- Ceiling of a parcel robot's locker, and floor for its computer. 200 a year, indoors.
- Datum: robot's axis; x right, y back, mm.
- Posts below, M6: (±132, −80), (±132, 227).
- Locker wall tabs, 30 x 4: lengthwise at (±119, 10.6), (±119, 147.6); crosswise at (±60.5, −60).
- Door lip below, M4: (−108, 198.7), (5, 210.7), (100, 210.7).
- Ejector and door switch below, M3 from above: x = −45 and −20, y = 198 and 222. Switch sleeve, 7 mm: (−20, 210).
- Latch above: 8 mm bolt at (−80, 211), M4 at (−100, 211), (−60, 211).
- Computer above, M4: (±61, 45), (±61, 125).
- Roof support above, M4: (±40, 19), (±100, 19). It brings 150 N down.
- Cable grommet, 36 mm hole: (150, 110).
- Shell behind: inner face y = 237, corner radius 67.

Locker, door hardware, computer and roof all take their positions from this plate, so I make it one flat piece: 5 mm 5052, cut by laser, then drilled and tapped M4 in a jig. Computer, latch, roof support and door lip find their threads in the plate itself.

The roof's 150 N in the middle of the 264 mm between the posts, on a strip only 100 mm wide, gives 150 x 264 / 4 / 417 = 24 MPa.

The plate is 362 mm wide, which leaves 13 mm of metal outside the cable hole. It ends 0.5 mm before the shell. The 45 mm corner radii keep it out of the shell's rounded corners, which a square corner would hit. Tab slots have 0.5 mm of play, so the plate drops on to all the locker walls at once.

The part in build123d (millimetres):

```python
"""Runner top plate."""

from typing import NamedTuple
from build123d import *

WALL = 3  # shells, mouldings and sheet panels
PLATE = 5  # frame plates
BOND = 0.1  # bond line
SEAM = 0.5  # between two panels
CLEAR = {3: 3.4, 4: 4.5, 5: 5.5, 6: 6.6, 8: 8.5, 12: 12.5, 16: 16.5}  # holes for screws and threaded necks
GROMMET_HOLE = 36
PAN_Z, PAN_GAP, PILLAR_L, SPACER_L = 25, 10, 117, 50
DECK_T = 8  # it takes the castors' blow on a 10 mm sill at 1 m/s
BOTTOM_Z = PAN_Z + WALL + PAN_GAP
BOTTOM_TOP = BOTTOM_Z + PLATE
DECK_Z = BOTTOM_TOP + PILLAR_L
DECK_TOP = DECK_Z + DECK_T
FLOOR_Z = DECK_TOP + SPACER_L
FLOOR_TOP = FLOOR_Z + PLATE
SHAFT_SHOULDER = 29
CARRIER_W = 30
GUIDE_Y = 46
HOOD_SCREW_Y = 71
POST, POST_X = 20, 132
LOCKER_X, LOCKER_T, TAB_L, TAB_PLAY = 119, 4, 30, 0.5
HINGE_PITCH = 30
HINGE_Z = 275
HINGE_DROP = 75
PANEL_SCREW_END = 28  # from a post's ends
LATCH_X = -80
LATCH_IN = 26
LATCH_HOLES = 20
BOLT_D = 8
EJECTOR_X = -45
EJECTOR_IN = 27
EJECTOR_HOLES = 12
DOOR_SWITCH_X = -20
DOOR_SWITCH_LEAD = 8
DOOR_LIP_GAP = 0.3
DOOR_LIP_SCREWS = ((-108, 38), (5, 26), (100, 26))
COMPUTER_HOLES = (61, 40)
RUNNER_L = 480
COVER_POSTS = (185, 180)
RUNNER_PLATE_Z, RUNNER_POST_Y, RUNNER_LOCKER_Y = 470, (-80, RUNNER_L / 2 - WALL - POST / 2), -60
RUNNER_COMPUTER_Y = 85
BULKHEAD_FEET = ((40, 19), (100, 19))


class Robot(NamedTuple):
    name: str
    at: tuple  # where it stands
    tub_top: float
    tub_draft: float
    tub_edge: float
    plate_inset: float  # of the bottom plate from the tub's rim
    track: float  # wheels and castors stand as far out as the tub allows
    castor: tuple
    skid: tuple  # ahead and behind; the low runner needs none
    riser: tuple  # where the cables go up
    drop: tuple  # drop sensors
    flank: float  # how far from the axle the flank switches meet the tub
    mount: float

    @property
    def carrier_x(self):
        return self.track / 2 - SHAFT_SHOULDER - CARRIER_W / 2

    @property
    def slot_x(self):
        return self.track / 2 - SHAFT_SHOULDER - 1

    @property
    def guides(self):
        return corners(self.carrier_x, GUIDE_Y)

    @property
    def skids(self):
        return [(0, y) for y in self.skid]

    @property
    def cover_posts(self):
        return corners(*COVER_POSTS) if self is RUNNER else corners(self.track / 2, HOOD_SCREW_Y)


RUNNER = Robot("Runner", (10, -35), 177, 3, 15, 29, 350, (150, 158), (), (150, 110), (88, 200), 122, 150)
UP = (0, 0, 1)
RIGHT = (1, 0, 0)


def pair(x, *rest):
    return [(-x, *rest), (x, *rest)]


def corners(x, y, about=(0, 0)):
    return [(about[0] + i * x, about[1] + j * y) for j in (-1, 1) for i in (-1, 1)]


def seen_on(spot, points):
    """Where points of a placed part lie in the plan."""
    return [tuple((spot * Pos(*point)).position)[:2] for point in points]


def facing(point, normal):
    """A place on a wall: z points out of it, x is level."""
    across = Vector(UP).cross(Vector(normal))
    return Plane(point, x_dir=across if across.length > 0.001 else RIGHT, z_dir=normal).location


def punch(diameter, points):
    """Holes in the sketch that is being drawn."""
    with Locations(*points):
        Circle(diameter / 2, mode=Mode.SUBTRACT)


class Locker(NamedTuple):
    front: float  # middle of its front wall
    rear: float  # outer face of the robot's back
    ceiling: float
    screws: int  # of a panel, on each post

    @property
    def side_length(self):
        return self.rear - WALL - POST - self.front - 3

    @property
    def side_y(self):
        return self.front + LOCKER_T / 2 + BOND + self.side_length / 2

    @property
    def hinges(self):
        return HINGE_Z, self.ceiling - HINGE_DROP

    @property
    def hinge_screws(self):
        return [z + way * HINGE_PITCH / 2 for z in self.hinges for way in (-1, 1)]

    @property
    def panel_screws(self):
        low, high = FLOOR_TOP + PANEL_SCREW_END, self.ceiling - PANEL_SCREW_END
        return [low + k * (high - low) / (self.screws - 1) for k in range(self.screws)]

    def screw_spots(self, y, way):
        return [facing(p, way) for z in self.panel_screws for p in pair(POST_X, y, z)]

    @property
    def latch(self):
        return LATCH_X, self.rear - WALL - LATCH_IN

    @property
    def lip(self):
        return Location((0, self.rear - WALL - DOOR_LIP_GAP, self.ceiling), (180, 0, 0))

    @property
    def ejector(self):
        return Pos(EJECTOR_X, self.rear - WALL - EJECTOR_IN, self.ceiling - WALL)

    @property
    def door_switch(self):
        return self.ejector * Pos(DOOR_SWITCH_X - EJECTOR_X, 0)

    @property
    def ejector_screws(self):
        """With those of the door switch."""
        return [p for spot in (self.ejector, self.door_switch) for p in seen_on(spot, [(0, y) for y, in pair(EJECTOR_HOLES)])]


RUNNER_LOCKER = Locker(RUNNER_LOCKER_Y, RUNNER_L / 2, RUNNER_PLATE_Z, 3)
LOCKER_FRONT_L = 2 * LOCKER_X + LOCKER_T


def locker_slots(locker):
    """Slots for the tabs of a locker's walls, in the plate that is being drawn."""
    with Locations(*corners(LOCKER_X, locker.side_length / 4, (0, locker.side_y))):
        Rectangle(LOCKER_T + TAB_PLAY, TAB_L + TAB_PLAY, mode=Mode.SUBTRACT)
    with Locations(*pair(LOCKER_FRONT_L / 4, locker.front)):
        Rectangle(TAB_L + TAB_PLAY, LOCKER_T + TAB_PLAY, mode=Mode.SUBTRACT)


def latch_holes(locker):
    punch(CLEAR[BOLT_D], [locker.latch])
    punch(4, [(LATCH_X + x, y) for x, y in pair(LATCH_HOLES, locker.latch[1])])
    punch(CLEAR[3], locker.ejector_screws)
    punch(4, seen_on(locker.lip, DOOR_LIP_SCREWS))
    punch(DOOR_SWITCH_LEAD, seen_on(locker.door_switch, [(0, 0)]))


def runner_posts():
    return [p for y in RUNNER_POST_Y for p in pair(POST_X, y)]


def bulkhead_feet():
    return [p for foot in BULKHEAD_FEET for p in pair(*foot)]


front, rear = RUNNER_POST_Y[0] - POST, RUNNER_L / 2 - WALL - SEAM
with BuildPart() as part:
    with BuildSketch():
        with Locations((0, (front + rear) / 2)):
            RectangleRounded(2 * RUNNER.riser[0] + 2 * GROMMET_HOLE - 10, rear - front, 45)
        punch(CLEAR[6], runner_posts())
        punch(4, corners(*COMPUTER_HOLES, (0, RUNNER_COMPUTER_Y)) + bulkhead_feet())
        punch(GROMMET_HOLE, [RUNNER.riser])
        locker_slots(RUNNER_LOCKER)
        latch_holes(RUNNER_LOCKER)
    extrude(amount=PLATE)

result = part.part
```
